Twelve M8 bolts end behind the steel back of an indoor busway plug, and each bolt end, with its nut, needs a cover that goes on and comes off by hand. Measured from the steel face, the nut is 6.8 mm high and 13 mm across flats and the bolt ends at 17.5 mm; the bolts cannot turn, stand at least 70 mm apart, and have a steel step 35 mm from the nearest of them and 50 mm of depth behind the face. The cover bears only the fitter's fingers, must not feed a flame, sees a 40 °C room, and is needed 4,800 times a year.

The bolt end itself can hold the cover: 10.7 mm of thread stands free beyond the nut. So this is a cup with a threaded sleeve inside, injection moulded in flame-retardant polypropylene. At 4,800 a year a mould with an unscrewing core is worth having, since it forms the M8 thread directly.

The sleeve starts 8 mm above the steel, 1.2 mm clear of the nut, and takes 9.5 mm of the bolt's thread. Inside, the roof is at 18.2 mm, so the rim reaches the steel 0.7 mm before the bolt would touch the roof.

The cup is 20 mm high and tapers from 36 mm at the rim to 33 mm, which lets it leave the mould. Its wall and roof are 1.8 mm thick and the sleeve 2 mm, near enough alike to cool evenly. Ten ribs give the fingers a grip, and at 39 mm across them the cap turns freely beside the step.

The model, in FreeCAD:

```python
"""Cap."""

import math

import FreeCAD as App
import Part
from FreeCAD import Vector


def rounded_rectangle(x, length, width, radius, z):
    """Wire of a rounded rectangle centred on (x, 0, z)."""
    a = length / 2
    b = width / 2
    i = a - radius
    j = b - radius
    up = Vector(0, 0, 1)
    return Part.Wire([
        Part.makeLine(Vector(x + a, -j, z), Vector(x + a, j, z)),
        Part.makeCircle(radius, Vector(x + i, j, z), up, 0, 90),
        Part.makeLine(Vector(x + i, b, z), Vector(x - i, b, z)),
        Part.makeCircle(radius, Vector(x - i, j, z), up, 90, 180),
        Part.makeLine(Vector(x - a, j, z), Vector(x - a, -j, z)),
        Part.makeCircle(radius, Vector(x - i, -j, z), up, 180, 270),
        Part.makeLine(Vector(x - i, -b, z), Vector(x + i, -b, z)),
        Part.makeCircle(radius, Vector(x + i, -j, z), up, 270, 360),
    ])


# Revolved shell with its centre tube
points = [(18, 0), (16.5, 20), (0, 20), (0, 18.2), (4, 18.2), (4, 8), (6, 8), (6.1, 18.2), (14.8, 18.2), (16.2, 0)]
profile = Part.makePolygon([Vector(x, 0, z) for x, z in points + points[:1]])
piece = Part.Face(profile).revolve(Vector(0, 0, 0), Vector(0, 0, 1), 360)

# Outer top edge, then the two inner corners under the top
circles = [e for e in piece.Edges if isinstance(e.Curve, Part.Circle)]
piece = piece.makeFillet(1.5, [e for e in circles if abs(e.CenterOfMass.z - 20) < 0.01])
circles = [e for e in piece.Edges if isinstance(e.Curve, Part.Circle)]
piece = piece.makeFillet(0.5, [e for e in circles
                               if abs(e.CenterOfMass.z - 18.2) < 0.01 and 5 < e.Curve.Radius < 14.9])

# Tapered grip ribs
inset = 14 * math.tan(math.radians(1.5))
rib = Part.makeLoft([
    rounded_rectangle(18, 3, 2.4, 1, 0),
    rounded_rectangle(18, 3 - 2 * inset, 2.4 - 2 * inset, 1 - inset, 14),
], True, True)
ribs = [rib.rotated(Vector(0, 0, 0), Vector(0, 0, 1), i * 36) for i in range(10)]

result = piece.multiFuse(ribs).removeSplitter()
Part.show(result)
```
